- Housing of the foot valve on a soap pump's hose. It lies in the detergent bottle and must pull the soft hose to the floor. Datum: its open lower end.
- Passes a 14 mm bottle mouth.
- A plastic valve seat, 7.08 mm across, is pressed in from the datum until its fingers meet a floor at 8.5 mm.
- A 4 mm ball shuts on that seat. Its spring, 3.6 mm outside, stands on the ball from 4.7 mm and needs a stop 7.3 mm further up.
- Hose: silicone, 5 mm bore, 8 mm outside, pushed on without a clip.
- Soap flows up through the middle; keep 5 mm² or more open.
- Years in washing-up liquid.
- 200,000 a year.

The housing has to be heavy, small and proof against detergent. In PP it would weigh under 1 g, so I turn it from 303 stainless, which machines well. It uses 10 mm bar with the bar's own skin as the outside, in one chucking, and weighs about 6 g.

From the open end there is a 7 mm chamber, 8.5 mm deep, which holds the seat by 0.08 mm of press fit; a small chamfer leads the plastic in. Behind it a 4 mm pocket ends at 12 mm and takes the spring. A 3 mm hole, 7 mm², carries on to the hose.

Outside, the tip is 9.5 mm long with chamfered edges, so that it doesn't catch in the bottle's mouth. It steps down to a 7.5 mm neck, where the hose butts, and a 10.5 mm tail. Two 6.4 mm barbs stretch the 5 mm hose, each with a long lead-in.

The model, in FreeCAD:

```python
"""Valve body. The weighted tip, its neck and its hose tail in one piece."""

import FreeCAD as App
import Part
from FreeCAD import Vector

EDGE = 0.4  # lead-in chamfers
THROAT_D = 3
NIPPLE_D = 5.4
BARB_D = 6.4
BARB_L = 4
BARB_LAND = 0.3
BARB_TIP = 4.8
VALVE_D, VALVE_L, VALVE_EDGE, NECK_D, NECK_L = 10, 9.5, 0.8, 7.5, 4.5
VALVE_BORE, CHAMBER_L, POCKET_D, POCKET_L, TAIL_L = 7, 8.5, 4, 3.5, 10.5


def barbs(tip, way, count):
    """Outline of a hose tail's barbs, from its tip up (1) or down (-1)."""
    points = [(BARB_TIP / 2, tip)]
    for barb in range(1, count + 1):
        back = tip + way * barb * BARB_L
        points += [(BARB_D / 2, back - way * BARB_LAND), (BARB_D / 2, back), (NIPPLE_D / 2, back)]
    return points


bore, outside, pocket, neck = VALVE_BORE / 2, VALVE_D / 2, CHAMBER_L + POCKET_L, VALVE_L + NECK_L
profile = [
    (bore + EDGE / 2, 0), (outside - VALVE_EDGE, 0), (outside, VALVE_EDGE), (outside, VALVE_L - VALVE_EDGE),
    (outside - VALVE_EDGE, VALVE_L), (NECK_D / 2, VALVE_L), (NECK_D / 2, neck), (NIPPLE_D / 2, neck),
    *reversed(barbs(neck + TAIL_L, -1, 2)), (THROAT_D / 2, neck + TAIL_L), (THROAT_D / 2, pocket),
    (POCKET_D / 2, pocket), (POCKET_D / 2, CHAMBER_L), (bore, CHAMBER_L), (bore, EDGE),
]
outline = Part.makePolygon([Vector(r, 0, z) for r, z in profile + profile[:1]])
valve = Part.Face(outline).revolve(Vector(0, 0, 0), Vector(0, 0, 1), 360)

result = valve
Part.show(result)
```
